- A forklift's mast is first set plumb on its foot. That leaves a gap of 2 to 10 mm, different on every truck, between the mast's upper brace and the chassis. This part helps to fill it in steps of 1 mm.
- Each side has four M16 bolts, at ±22.5 across and ±40 in height from the middle of the group.
- The brace's face reaches 65 above and below that middle, and 47.5 to its outer side.
- The bolts are already in place, but slack, when the gap is measured.
- The bolts clamp it; the laden mast pulls the joint with about 2 kN a bolt.
- Needed: 600 a year. Dry halls.

The gap is known only once mast and bolts are in place, so the shim must slide in past them. Two slots 17.5 wide, open at the bottom, let it drop over all four bolts; it then hangs on the upper pair and can't fall out before they are tightened.

It is 3 thick. With a second thickness of 2, packs make every whole millimetre from 2 up. Both are stock sheet, so DC01 is cut flat, deburred and zinc plated, with no machining.

At 95 × 130 it covers the brace's face right to its outer edge. The legs outside the slots are 16.25 wide and the one between them 27.5, so there is steel on both sides of every bolt where it clamps. The corners have R5.

The model, in CadQuery:

```python
"""Brace shim. Hangs on the upper two bolts; y is the height above the floor, and the middle of the four bolts lies at x = 0, y = 1010."""

import cadquery as cq

SIDES = (-1, 1)  # right, left
CLEAR = {3: 3.4, 4: 4.5, 5: 5.5, 6: 6.6, 8: 9, 10: 11, 12: 13.5, 16: 17.5, 20: 22}
BRACE_Z = (945, 1075)
BRACE_BOLTS = [(s * y, z) for s in SIDES for y in (380, 425) for z in (970, 1050)]  # y from the truck's middle and z from the floor; a straight key reaches them there, clear of the plates that join the brace's face to the mast
BRACE_SHIMS = (3, 2)
BRACE_SHIM_W = 95


def oblong(x0, x1, y0, y1, thickness, radius):
    return (
        cq.Workplane("XY")
        .moveTo((x0 + x1) / 2, (y0 + y1) / 2)
        .rect(x1 - x0, y1 - y0)
        .extrude(thickness)
        .edges("|Z")
        .fillet(radius)
    )


def slotted_shim(plate, bolts, slot, thickness):
    """Its slots are open downward, so that it slides in past slackened bolts."""
    length = 200
    slots = (
        cq.Workplane("XY")
        .pushPoints([(x, y - length / 2) for x, y in bolts])
        .slot2D(length + slot, slot, 90)
        .extrude(thickness)
    )
    return plate.cut(slots)


thickness = BRACE_SHIMS[0]

pitch = BRACE_BOLTS[-1][0] - BRACE_BOLTS[-3][0]

result = slotted_shim(
    oblong(-BRACE_SHIM_W / 2, BRACE_SHIM_W / 2, *BRACE_Z, thickness, 5),
    [(s * pitch / 2, BRACE_BOLTS[-1][1]) for s in SIDES],
    CLEAR[16],
    thickness,
)
```
